- A 2 mm sheet hatch closes a side opening in a robot's plastic body. This part sits on the hatch's inner face, keeps it flat and carries its rain seal into the opening.
- The opening's corners (y, z) in mm, each rounded 20: (-90, 487), (-236, 487), (-463, 309), (-463, 264), (-250, 264), (-90, 389).
- The seal is a foam strip, 10 wide and 6 thick, laid round the part. It must be squeezed to 4 against the opening's edge.
- A pull cup on the hatch takes up 98 × 44 round (-166, 454), and reaches 14 behind the sheet.
- The body's wall ends 4 behind the sheet.
- 300 a year, left and right alike.

The seal presses sideways on the opening's edge, so it can't push the hatch outward between its screws. The part is therefore a ring that follows the opening at a distance of 4, the squeezed thickness of the foam.

I cut it by laser from 10 mm 6061-T6 plate. Ten is the width of the foam strip, and it carries the strip well past the body's wall, which ends 4 behind the sheet. Strip for strip, a 10 mm section is (10/2)³ = 125 times as stiff as the 2 mm hatch, so the ring also keeps the sheet flat.

The ring is 6 wide. The pull cup decides this: its top is at z 476, and the ring's outer edge there is at 483, so no more than 7 is free. Corners follow the opening, 16 outside and 10 inside. The ring has no holes. It is bonded to the sheet, which leaves no screw to leak.

The part in build123d (millimetres):

```python
"""Hatch collar. Stiffens the hatch and reaches into the shell's opening. The foam round it seals on the routed edge, and does not bow the hatch between its screws."""

import math
from build123d import *

HATCH_OPENING, HATCH_OPENING_R = [(-90, 487), (-236, 487), (-463, 309), (-463, 264), (-250, 264), (-90, 389)], 20
COLLAR_GAP, COLLAR_W, COLLAR_T = 4, 6, 10
CUT = Mode.SUBTRACT


def outline(points, inset=0):
    """A face through corners (x, y) or (x, y, radius), drawn in by inset."""
    sense = math.copysign(1, sum(a[0] * b[1] - a[1] * b[0] for a, b in zip(points, points[1:] + points[:1])))
    corners = []
    for a, b, c in zip(points[-1:] + points[:-1], points, points[1:] + points[:1]):
        u, v = ((Vector(q[:2]) - Vector(p[:2])).normalized() for p, q in ((a, b), (b, c)))
        shift = Vector(-u.Y - v.Y, u.X + v.X) * (sense * inset / (1 + u.dot(v)))
        corners.append((Vector(b[:2]) + shift, b[2] - inset * sense * math.copysign(1, u.cross(v).Z) if len(b) > 2 else 0))
    face = Face(Wire.make_polygon([p for p, _ in corners]))
    for point, radius in corners:
        if radius > 0:
            face = face.fillet_2d(radius, [face.vertices().sort_by_distance(point)[0]])
    return face if face.normal_at().Z > 0 else -face


def prism(sketch, z0, z1, plane=Plane.XY, mode=Mode.ADD):
    return extrude(plane.offset(z0) * sketch, amount=z1 - z0, dir=plane.z_dir, mode=mode)


def hatch_opening(inset=0):
    return outline([(y, z, HATCH_OPENING_R) for y, z in HATCH_OPENING], inset)


with BuildPart() as collar:
    prism(hatch_opening(COLLAR_GAP), 0, COLLAR_T)
    prism(hatch_opening(COLLAR_GAP + COLLAR_W), 0, COLLAR_T, mode=CUT)

result = collar.part
```
